The owner should see through this lid whether the pool robot's filter is full. It swings up 108° about x = 20, z = 208. Datum: ground at mid-wheelbase; x forward, y left, z up, mm.

- Front cover: edge at x = -11.5, top at z = 222, with a round collar of radius 39.5 about x = 11.
- Two hinge arms: 2.9 screws from below at x = -28.5 and -37.5, y = ±82, seat z = 207.
- Rear shell: seat from z = 135 at x = -158, through 161 at -82, to 166 at -12. Catches at y = ±34: face x = -158, windows 9.2 wide under z = 127. Fingertip recess behind.
- Basket rim: x = -146 to -44, y = ±116; z = 148 at the rear corners, 159 rear middle, 185 front corners, 210 front middle. Suction must not draw water over it.
- Trim on top: eight 3 mm pegs at x/y -24/±76.5, -68/±70, -108/±55, -126/±18.

Sun, chlorine, daily opening; 20,000 a year.

Polycarbonate is clear, tough and springy enough for a latch moulded in one piece with the lid. It must be a UV-stabilised grade, as the plain one yellows and turns brittle in the sun. Both mould halves are polished, and most of the wall is 2.5.

The latch is a tongue 1.1 thick, hanging from the rear wall. Two hooks on it reach 1.2 behind the catches, with sloping undersides, so the lid snaps shut when pushed; fingertips spread across the tongue's width pull it to release both hooks. One finger in the middle only bows the thin sheet, as the hooks stand 68 apart. A slide under the rear wall frees the hooks.

Against the suction I put a curb inside the lid, which follows the basket's outline. It can't close on the rim by itself, as mouldings of this size vary by some tenths: a low rim would let water over once the lid has landed on the rear shell, 0.1 down, and a high one would keep the hooks, which have 0.3 of play, from catching. So the curb ends 2 above the rim and carries a soft rubber lip, 0.8 thick, that leans inward and stands 3 below it, so that the lip is bent by 1 and the pump's suction pulls it onto the rim. Bending it takes about 10 N along the curb's 630; squeezing a solid strip as far would take some 300 N, which would push the thin latch open. The lip is a piece of its own, which I ask of the seals' designer: a ring of silicone rubber, 50 Shore A, that leans in by 25°. Its upper 1.5 is glued to the curb's outer side, with a neutral-curing silicone that is safe on polycarbonate; from there the bent lip still ends on the rim, which is 4 wide. The curb tapers by half a degree a side, from at most 1.5 at the wall to 1 at its lowest, so it leaves the mould easily. More than 2 where it joins the 2.5 wall would leave sink lines in the clear face.

Four bosses with 2.5 holes take the arm screws. The trim's pegs pass through 3.1 holes, so they can be headed over from below. The front edge is cut round the outlet collar with 1 to spare. That holds only while the lid is shut: as it swings up, a square lower front corner beside the collar, 34.5 from the pivot, would rub on the front cover's top edge, which is 34.5 from it too. So the lower front edge has a bevel of 1.5, round the collar and out to y = ±78, where the cover steps down; it gives 0.5 of room.

CAD program (CadQuery, mm):

```python
"""Lid."""

import math
import cadquery as cq

WALL = 2.5
SEAM_X = -12  # lid and rear shell end here, front shell and handle begin
SEAM = 0.5  # half the gap
SILL = [(-180, 127), (-158, 135), (-145, 143), (-122, 154), (-82, 161), (-45, 164), (10, 167)]
LID_RINGS = [
    [(5, -147.3, 118), (-45, -146, 118), (-88, -142, 118), (-124, -134, 118), (-146, -118, 118), (-156, -76, 118), (-159, 0, 118)],
    [(5, -145, 178), (-45, -143.5, 176), (-88, -139.5, 173), (-122, -131.5, 167), (-144, -116, 160), (-154, -75, 152), (-157, 0, 149)],
    [(5, -133.5, 187), (-45, -131, 183), (-88, -127, 179), (-119, -120, 174), (-139, -105, 168), (-149, -68, 162), (-152, 0, 160)],
    [(5, -131, 198), (-45, -126, 193), (-86, -120, 187), (-116, -112, 182), (-135, -97, 177), (-146, -63, 173), (-149, 0, 171)],
    [(5, -114, 214), (-45, -108, 208), (-84, -102, 202), (-111, -95, 196), (-129, -80, 190), (-141, -52, 185), (-145, 0, 183)],
    [(5, -76, 226), (-42, -72, 223), (-74, -66, 219), (-99, -60, 214), (-117, -50, 208), (-128, -31, 203), (-132, 0, 201)],
    [(5, -62, 244), (-40, -59, 244), (-68, -54, 244), (-89, -48, 244), (-103, -39, 244), (-112, -24, 244), (-116, 0, 244)],
]
LID_CROWN = [(-165, 176), (-137, 192), (-113, 203), (-89, 211), (-65, 217), (-40, 220.5), (-11, 222.5), (15, 223)]
LID_BLENDS = [(4, (-157, 0, 149)), (4, (-149, 0, 171)), (5, (-145, 0, 183)), (6, (-140, 0, 191))]
CROWN_R = 1400  # the fall of the top toward the sides
TONGUE = [(36.5, 118), (52, 138)]
TONGUE_X = (-166.5, -159)  # at its tip and its root
TONGUE_T = 1.1
HOOK_DEPTH = 1.2
CATCH_Y, CATCH_X, CATCH_Z = 34, -158, 127
LID_PANEL = [(5, -66), (-40, -62), (-65, -57), (-88, -49), (-101, -39), (-109, -23), (-111, 0)]
PUMP_X = 11
COLLAR_R = 39.5
TRIM_PEGS = [(-24, 76.5, 220), (-68, 70, 214.5), (-108, 55, 204), (-126, 18, 197.5)]
TRIM_PEG_D = 3
ARM_Y = 82
ARM_FOOT_Z = (201.5, 207)
ARM_SCREW_X = (-28.5, -37.5)
BASKET_X, BASKET_Y = (-146, -44), 116  # at the height of its highest rim
BASKET_RIM = [(-152, 146, 146, 157), (-132, 152, 153, 162), (-100, 169, 176, 186), (-68, 183, 200, 205), (-38, 186, 208, 211)]  # x, then z at the side, at y = 72 and in the middle


def slope(degrees):
    return math.tan(math.radians(degrees))


def both_sides(half):
    """A U-shaped run of points from its right half."""
    return [cq.Vector(*p) for p in half] + [cq.Vector(x, -y, z) for x, y, z in half[-2::-1]]


def stations(points):
    """Spline parameters that follow the distances between the points."""
    run = [0.0]
    for a, b in zip(points, points[1:]):
        run.append(run[-1] + math.sqrt((b - a).Length))
    return run


def closed(edge, corners):
    """A wire of a curved edge and the straight lines through the corners."""
    return cq.Wire.assembleEdges([edge, *(cq.Edge.makeLine(a, b) for a, b in zip(corners, corners[1:]))])


def dome(rings, inset=0):
    """A body of ruled bands through rings, the first and last of them level; inset moves every band inward."""
    grid = [both_sides(ring) for ring in rings]
    knots, last, wires = stations(grid[1]), len(grid[0]) - 1, []
    for k, ring in enumerate(grid):
        moved = []
        for i, point in enumerate(ring):
            along = (ring[1] - point).normalized() if i == 0 else (point - ring[i - 1]).normalized()
            if 0 < i < last:
                along = along + (ring[i + 1] - point).normalized()
            normals = [along.cross(grid[j][i] - grid[j + 1][i]).normalized() for j in (k - 1, k) if 0 <= j < len(grid) - 1]
            if len(normals) == 2:
                step = (normals[0] + normals[1]) * (1 / (1 + normals[0].dot(normals[1])))
            else:
                level = cq.Vector(normals[0].x, normals[0].y, 0)
                step = level * (1 / level.dot(level))
            moved.append(point - cq.Vector(0 if i in (0, last) else step.x, step.y, step.z) * inset)
        wires.append(closed(cq.Edge.makeSpline(moved, parameters=knots), [moved[-1], moved[0]]))
    return cq.Solid.makeLoft(wires, True)


def inward(line, inset):
    """A side line (x, z) moved square to itself, toward the inside of the hull."""
    points = [cq.Vector(x, 0, z) for x, z in line]
    moved = []
    for i, p in enumerate(points):
        if i == 0:
            way = points[1] - p
        elif i == len(points) - 1:
            way = p - points[-2]
        else:
            way = (points[i + 1] - p).normalized() + (p - points[i - 1]).normalized()
        moved.append(p + cq.Vector(way.z, 0, -way.x).normalized() * inset)
    return moved


def under(line, inset=0, half=170, floor=40):
    """All that lies under a side line."""
    points = [(p.x, p.z) for p in inward(line, inset)]
    return (
        cq.Workplane("XZ", origin=(0, half, 0))
        .spline(points, parameters=stations([cq.Vector(*p) for p in line]))
        .lineTo(points[-1][0], floor)
        .lineTo(points[0][0], floor)
        .close()
        .extrude(2 * half)
    )


def crown(line, inset=0, half=150):
    """All that lies under a top whose centre line is given and which falls toward the sides."""
    fall, sections = half**2 / (2 * CROWN_R), []
    for p in inward(line, inset):
        corners = [p + cq.Vector(0, half, -fall), cq.Vector(p.x, half, 100), cq.Vector(p.x, -half, 100), p + cq.Vector(0, -half, -fall)]
        sections.append(closed(cq.Edge.makeBezier([corners[3], p + cq.Vector(0, 0, fall), corners[0]]), corners))
    return cq.Solid.makeLoft(sections)


def block(x, y, z):
    """A box between two values on each axis."""
    return cq.Workplane("XY", origin=(x[0], y[0], z[0])).box(x[1] - x[0], y[1] - y[0], z[1] - z[0], centered=False)


def prism(corners, a, b):
    """A polygon (x, z) run from a to b along Y."""
    return cq.Workplane("XZ", origin=(0, b, 0)).polyline(corners).close().extrude(b - a)


def about(middle, size):
    return middle - size / 2, middle + size / 2


def mirrored(half):
    """A symmetric polygon (y, z) from its half."""
    return [*half, *((-y, z) for y, z in reversed(half))]


def rod(start, length, d, draft=0):
    """An upright cylinder from start; with draft it narrows as it goes."""
    if not draft:
        return cq.Solid.makeCylinder(d / 2, length, cq.Vector(*start))
    return cq.Solid.makeCone(d / 2, d / 2 - length * slope(draft), length, cq.Vector(*start))


SIDES = (-1, 1)  # right, left


def blended(body, *blends):
    """The body with some of its edges rounded; each blend is a radius and the middle of an edge."""
    solid = body.val().Solids()[0]
    for radius, middle in blends:
        edge = min(solid.Edges(), key=lambda e: (e.positionAt(0.5) - cq.Vector(*middle)).Length)
        solid = solid.fillet(radius, [edge]).Solids()[0]
    return cq.Workplane(obj=solid)


def lid_body(inset):
    return cq.Workplane(obj=dome(LID_RINGS, inset)).intersect(crown(LID_CROWN, inset))


BASKET_CORNERS = (24, 12)  # radii: rear, front
CURB_RISE = 0.45  # the curb's outlines climb toward the front as the lid does, so that it is thin at the wall all round


def basket_outline(rear, front, side, z, inset):
    x0, x1, y = rear + inset, front - inset, side - inset
    corners = [cq.Vector(u, v, z + (u - rear) * CURB_RISE) for u, v in ((x0, -y), (x1, -y), (x1, y), (x0, y))]
    face = cq.Face.makeFromWires(cq.Wire.makePolygon(corners, close=True))
    face = face.fillet2D(BASKET_CORNERS[0] - inset, [v for v in face.Vertices() if v.X < x0 + 0.01])
    face = face.fillet2D(BASKET_CORNERS[1] - inset, [v for v in face.Vertices() if v.X > x1 - 0.01])
    return face.outerWire()


def basket_rim(lift=0):
    """All that lies under the basket's rim, which follows the lid and rises to a grip at the rear."""
    sections = []
    for x, side, shoulder, middle in BASKET_RIM:
        half = [(125, side), (100, (side + shoulder) / 2 + (shoulder - side) / 8), (72, shoulder), (40, middle - 0.4), (20, middle)]
        points = [cq.Vector(x, y, z + lift) for y, z in mirrored(half)]
        corners = [points[-1], cq.Vector(x, -125, 20), cq.Vector(x, 125, 20), points[0]]
        sections.append(closed(cq.Edge.makeSpline(points, parameters=[-p.y for p in points]), corners))
    return cq.Solid.makeLoft(sections)


core = lid_body(WALL / 2)

# carries a rubber lip, a piece of its own, which closes on the basket's rim, so that the water must pass the mesh
curb_outside, curb_inside = (
    cq.Solid.makeLoft([basket_outline(BASKET_X[0], BASKET_X[1] - 0.4, BASKET_Y - 1.2, z, way * half) for z, half in ((140, 0.43), (190, 0.92))], True)
    for way in (-1, 1)
)
curb = (
    cq.Workplane(obj=curb_outside)
    .cut(curb_inside)
    .cut(basket_rim(2))  # room for the lip
    .intersect(core)
)

bosses = core.intersect(
    cq.Compound.makeCompound([rod((x, side * ARM_Y, ARM_FOOT_Z[1]), 20, 6.4, -0.7) for x in ARM_SCREW_X for side in SIDES])
)

panel = cq.Workplane(obj=dome([[(x, y, z) for x, y in LID_PANEL] for z in (190, 240)])).intersect(crown(LID_CROWN, -0.8))

tip, root = (cq.Vector(x, 0, z) for x, (_, z) in zip(TONGUE_X, TONGUE))
plane = cq.Plane(origin=tip, xDir=(0, 1, 0), normal=cq.Vector(0, 1, 0).cross(root - tip))
length = (root - tip).Length

lid = (
    blended(lid_body(0), *LID_BLENDS)
    .union(panel)
    .cut(block((SEAM_X - SEAM, 30), (-170, 170), (100, 250)))
    .cut(rod((PUMP_X, 0, 100), 150, 2 * (COLLAR_R + 1)))
    .cut(under(SILL, -0.1, 190))
)
tongue = (
    cq.Workplane(plane)
    .polyline(mirrored([(TONGUE[0][0], 0), (TONGUE[1][0], length), (TONGUE[1][0] - 8, length + 5)]))
    .close()
    .extrude(TONGUE_T)
)
tongue_root = (  # its root runs into the wall
    cq.Workplane(plane)
    .polyline(mirrored([(TONGUE[1][0] - 1, length + 0.4), (TONGUE[1][0] - 8, length + 4.8)]))
    .close()
    .extrude(5)
)
lid = (
    lid.union(tongue)
    .union(tongue_root)
    .union(prism([(-159.7, 134.2), (-155, 136.6), (-155, 138.5), (-158.2, 138.5)], -CATCH_Y - 6, CATCH_Y + 6))
    .cut(lid_body(WALL).cut(block((-170, -140), (-60, 60), (100, 135))))
)

# bevel of the lower front edge, straight and round the collar, to clear the front cover as the lid swings up
lid = lid.cut(crown([(-18, 215.9), (-10, 223.9)], half=78)).cut(rod((PUMP_X, 0, 214), 8, 2 * (COLLAR_R + 7.4), 45))
lid = lid.union(bosses).union(curb)

for side in SIDES:  # hooks
    lid = lid.union(
        prism(
            [(-165.3, CATCH_Z - 7.5), (CATCH_X + HOOK_DEPTH, CATCH_Z - 2.5), (CATCH_X + HOOK_DEPTH, CATCH_Z - 0.3), (-162.6, CATCH_Z - 0.3)],
            *about(side * CATCH_Y, 3),
        )
    )

screw_holes = (
    cq.Workplane("XY", origin=(0, 0, ARM_FOOT_Z[1]))
    .pushPoints([(x, side * ARM_Y) for x in ARM_SCREW_X for side in SIDES])
    .circle(2.5 / 2)
    .extrude(8)
)
peg_holes = (
    cq.Workplane("XY", origin=(0, 0, 180))
    .pushPoints([(x, side * y) for x, y, _ in TRIM_PEGS for side in SIDES])
    .circle((TRIM_PEG_D + 0.1) / 2)
    .extrude(60)
)

result = lid.cut(screw_holes).cut(peg_holes)
```
